Between an air cylinder's piston and its load runs this rod, wetted by detergent whenever the machine is washed. Distances start at its inner end face.

- Piston: the end face bears on the bottom of a 10 H7 seat, 6 mm deep, with an O-ring on the rod 3.5 mm from the end. An M6 screw comes through a 6.4 mm hole, enters the rod by 10.4 mm and pulls 5.8 kN.
- Guide and seals: a 10 mm bronze bush, a U-cup and a wiper. Play in the bush should be 0.03 to 0.06 mm.
- Load: a 4 mm clevis pin, square to the axis, at 141.5 mm. The clevis leaves 6 mm beyond the pin's centre.
- At the pin: up to 2.5 kN either way when the cylinder's stops catch the load, and 10 N sideways.
- 2,000 a year.
- The rod can be inserted from either end before the piston is fitted.

One plain diameter of 9.97 mm serves bush, seals and piston, so the rod can be centreless ground from end to end and polished. I choose 303: it resists the washing and drills and taps well. It can't be hardened by heat treatment, so it needs care against scratches.

The inner end goes through the seals first, which keeps the eye's edges off every lip. That end has a 20° lead-in down to 9.27 mm. It leaves a face of 35 mm² round the 6.4 mm mouth of the thread, and the screw loads it to 5,800 / 35 = 166 MPa. A longer taper would eat into that face. The thread is 14 mm deep, 3.6 mm more than the screw needs.

The pin hole is 4 H7, countersunk on both sides, with its centre 4.5 mm from the tip. About 39 mm² remains beside it, so 2.5 kN causes 64 MPa. Overall the rod is 146 mm long.

CAD program (OpenSCAD, mm):

```openscad
// Piston rod. The tapped end, at z = 0, leads through wiper, seal and O-ring, so that the eye passes no lip

$fn = 96;
eps = 0.01;

BODY_L = 135;
CAP_L = 12.5;
CAP_AT = BODY_L - CAP_L;
// lead-in that the seals pass, and what it takes off the diameter
LEAD_ANGLE = 20;
LEAD = 0.7;
DRILL_POINT = 118;
CUP_GROOVE_W = 3.5;
CAP_SPIGOT_L = 13.5;
LAND = 1.5;
WEAR_W = 6;
WEAR_AT = 3 * LAND + 2 * CUP_GROOVE_W;  // behind both seals, as far from the bush as it can be
PISTON_L = WEAR_AT + WEAR_W + LAND;
ROD_SEAT_L = 6;
SCREW_HOLE = 6.4;
// 90 Shore A; gives 0.7 under 10 bar, and 2.1 with a blow of 1.2 J on top
BUMPER_H = 5;
BUMPER_PROUD = 2.5;
RECESS = BUMPER_H - BUMPER_PROUD;
ROD_D = 10;
ROD_PLAY = 0.03;  // in bush and piston
ROD_OUT = 50;
TIP_CHAMFER = 0.5;
// H7, for an ISO 2341 clevis pin
EYE_D = 4;
EYE_MOUTH = 5.2;
EYE_AT = 4.5;
M6 = 6;
M6_DRILL = 5;
M6_DEPTH = 14;
M6_DRILL_DEPTH = 17;
PISTON_AT = CAP_AT - CAP_SPIGOT_L - BUMPER_PROUD - PISTON_L;
ROD_END_AT = PISTON_AT + RECESS + ROD_SEAT_L;
ROD_L = ROD_OUT + ROD_END_AT;

// Revolves an outline of (diameter, z) corners about the z axis.
module turned(outline)
    rotate_extrude()
        polygon([for (p = outline) [p[0] / 2, p[1]]]);

// Length of the cone that leads a seal from one diameter to the other.
function lead_in(large, small) = (large - small) / 2 / tan(LEAD_ANGLE);

function drill_point(d) = d / 2 / tan(DRILL_POINT / 2);

// Countersunk and tapped hole, down from z = 0.
module screw_hole()
    turned([
        [0, eps],
        [SCREW_HOLE + 2 * eps, eps],
        [M6, -(SCREW_HOLE - M6) / 2],
        [M6, -M6_DEPTH],
        [M6_DRILL, -M6_DEPTH],
        [M6_DRILL, -M6_DRILL_DEPTH],
        [0, -M6_DRILL_DEPTH - drill_point(M6_DRILL)]
    ]);

// Cross hole along y, countersunk at both ends.
module eye() {
    cylinder_l = d + 2 * eps;
    rotate([90, 0, 0])
        cylinder(d = EYE_D, h = cylinder_l, center = true);
    for (side = [-1, 1])
        rotate([side * 90, 0, 0])
            translate([0, 0, d / 2 - EYE_MOUTH / 2])
                cylinder(r1 = 0, r2 = EYE_MOUTH / 2 + eps, h = EYE_MOUTH / 2 + eps);
}

d = ROD_D - ROD_PLAY;

difference() {
    turned([
        [0, -ROD_L],
        [d - 2 * TIP_CHAMFER, -ROD_L],
        [d, TIP_CHAMFER - ROD_L],
        [d, -lead_in(LEAD, 0)],
        [d - LEAD, 0],
        [0, 0]
    ]);
    screw_hole();
    translate([0, 0, EYE_AT - ROD_L])
        eye();
}
```
